Sealing face wanted for a vacuum pad that lifts oily steel sheet. The pad's footprint is 250 x 100 mm with round ends. Its backing is an aluminium plate, 218 x 68 mm with round ends and 12 mm thick, with an air port on the long axis, 78 mm from the middle.

The sheet may be bowed, and the pad has no springs behind it, so the face itself must make up at least 5 mm. At -60 kPa the pad is pressed on with 1.3 kN. When the sheet stands upright, the pad carries 160 N along its face, and oil must not make it slip: count on a friction of 0.3. The face must not close its own port. 5 to 40 °C. There are two per lifter, so 40 a year plus spares.

Sealing and bearing are split here: a soft lip finds the sheet, and a tread then carries it. The material is nitrile rubber of 50 Shore A, because of the oil. It is pressed in a two-part mould, since the thin flared lip cannot be cut from sheet.

The lip rises 14 mm from the plate and ends in a flat 1.5 mm wide. As it flares at about 44 degrees, its wall thins to 1.0 mm there. The tread is 6 mm high, so the lip can fold by 8 mm, more than the 5 mm asked.

The tread is 16 blocks of 20 x 14 mm in two rows. Oil drains into the channels between them, and air reaches the 12 mm port hole by the same way. They taper slightly, so the pressure on their tops is about 1,300 / (16 x 260) = 0.31 MPa. Friction holds 0.3 x 1,300 = 390 N against 160.

The rubber is bonded to the plate's face. A band, 3 mm thick and 8 mm deep, grips round its rim, so the edge does not peel.

CAD program (CadQuery, mm):

```python
"""Small pad rubber."""

import cadquery as cq

PAD_W, LARGE_PAD, SMALL_PAD = 100, 400, 250
PAD_RIM = 16
PAD_BAND = (3, 8)
PAD_FLOOR = 2.5
PAD_TREAD_H, PAD_LIP, LIP_TIP = 6, 14, 1.5  # the thin flared lip folds 8 mm before the sheet lands on the tread, and so seals on a bowed plate
PAD_PORT = {LARGE_PAD: 120, SMALL_PAD: 78}
TREAD_BLOCK, TREAD_PITCH = (20, 14), (36, 20)  # oil drains off between the blocks


def oval(length, inset, z):
    """The pad's outline, set in from the lip."""
    return cq.Workplane("XY", origin=(0, 0, z)).slot2D(length - 2 * inset, PAD_W - 2 * inset, 90)


def pad_outside(length):
    band = PAD_RIM - PAD_BAND[0]
    sections = [oval(length, band + 0.3, -PAD_BAND[1]), oval(length, band, 1.5), oval(length, 0, PAD_LIP)]
    return cq.Workplane(obj=cq.Solid.makeLoft([s.val() for s in sections], True))


def pad_room(length):
    """The vacuum's room inside the lip, round two rows of blocks that bear the sheet."""
    sections = [oval(length, PAD_RIM + 1, PAD_FLOOR), oval(length, LIP_TIP, PAD_LIP)]
    room = cq.Workplane(obj=cq.Solid.makeLoft([s.val() for s in sections], True))
    blocks = (
        cq.Workplane("XY", origin=(0, 0, PAD_FLOOR))
        .rarray(*TREAD_PITCH, 2, (length - PAD_W) // TREAD_PITCH[1] + 1)
        .rect(*TREAD_BLOCK)
        .extrude(PAD_TREAD_H - PAD_FLOOR, taper=5)
    )
    port = cq.Workplane("XY", origin=(0, PAD_PORT[length], 0)).circle(12 / 2).extrude(PAD_FLOOR)
    return room.cut(blocks).union(port)


length = SMALL_PAD

result = (
    pad_outside(length)
    .cut(pad_room(length))
    .cut(oval(length, PAD_RIM, -PAD_BAND[1]).extrude(PAD_BAND[1]))
)
```
